A servo motor's rotor core consists of two packs of 76 sheets, 38 mm each, on one shaft. One sheet is wanted for both, 1,824,000 a year.
- Shaft: seat 48.06 mm h5, with one keyway 6 mm wide running through both packs, its floor 21 mm from the axis.
- Each pack carries ten magnets, 36° apart, with flat undersides 27 mm wide. They are 5.5 mm thick in the middle, where their tops must lie at radius 49.9 mm.
- The second row of magnets stands 3° round from the first.
- The magnets are bonded, and need a stop sideways while the adhesive sets.
- Half a pole's flux, 0.8 mWb over 75 mm of length, passes round between neighbouring poles.
- Peak torque 71.6 N m, 3000 rpm, 120 °C. Keep the rotor light.

One sheet serves both rows if its poles stand 1.5° off the key. The second pack is turned over, which puts them 1.5° off the other way, 3° in all.

Ten flats lie 44.4 mm from the axis, the magnets' top radius less their thickness. Each is 27.2 mm wide, and ribs 0.8 mm high between them locate the magnets. The bore is 48 mm, held to ±0.04, so the sheets are at least 0.009 mm tight on the shaft. Steel on steel keeps that fit when hot. A tab 5.9 mm wide and 2.5 mm high enters the keyway as a stop against turning.

Five 13 mm holes on a 68 mm circle save about 0.39 kg. They sit under the middles of alternate poles, where the flux parts to both sides and little passes round.

The sheet is M400-50A, 0.5 mm thick, punched in a progressive die and bonded by its own baked varnish.

The model, in build123d:

```python
"""Rotor lamination."""

import math
from build123d import *

SHEET_T = 0.5
POLES, SKEW, ROTOR_FLAT, ROTOR_BORE = 10, 3, 44.4, 48
MAGNET_W = 27
POLE_RIB = 0.8
LIGHTENING_D, LIGHTENING_PCD, TAB_W, TAB_H = 13, 68, 6, 2.5


def polar(radius, angle):
    return radius * math.cos(math.radians(angle)), radius * math.sin(math.radians(angle))


def turned_by(point, angle):
    return polar(math.hypot(*point), math.degrees(math.atan2(point[1], point[0])) + angle)


POLE_ANGLES = [360 * k / POLES for k in range(POLES)]


def rotor_outline():
    """Ten flats for the magnets with a rib between each two; the poles stand half the skew off the key tab."""
    edge = MAGNET_W / 2 + 0.1
    pole = [(ROTOR_FLAT + POLE_RIB, -edge), (ROTOR_FLAT, -edge), (ROTOR_FLAT, edge), (ROTOR_FLAT + POLE_RIB, edge)]
    return [turned_by(point, 90 + SKEW / 2 + angle) for angle in POLE_ANGLES for point in pole]


LIGHTENING_HOLES = [polar(LIGHTENING_PCD / 2, 90 + angle) for angle in POLE_ANGLES[1::2]]

with BuildPart() as sheet:
    with BuildSketch():
        Polygon(*rotor_outline(), align=None)
        Circle(ROTOR_BORE / 2, mode=Mode.SUBTRACT)
        with Locations((0, ROTOR_BORE / 2)):
            Rectangle(TAB_W - 0.1, 2 * TAB_H)
        with Locations(LIGHTENING_HOLES):
            Circle(LIGHTENING_D / 2, mode=Mode.SUBTRACT)
    extrude(amount=SHEET_T)

result = sheet.part
```
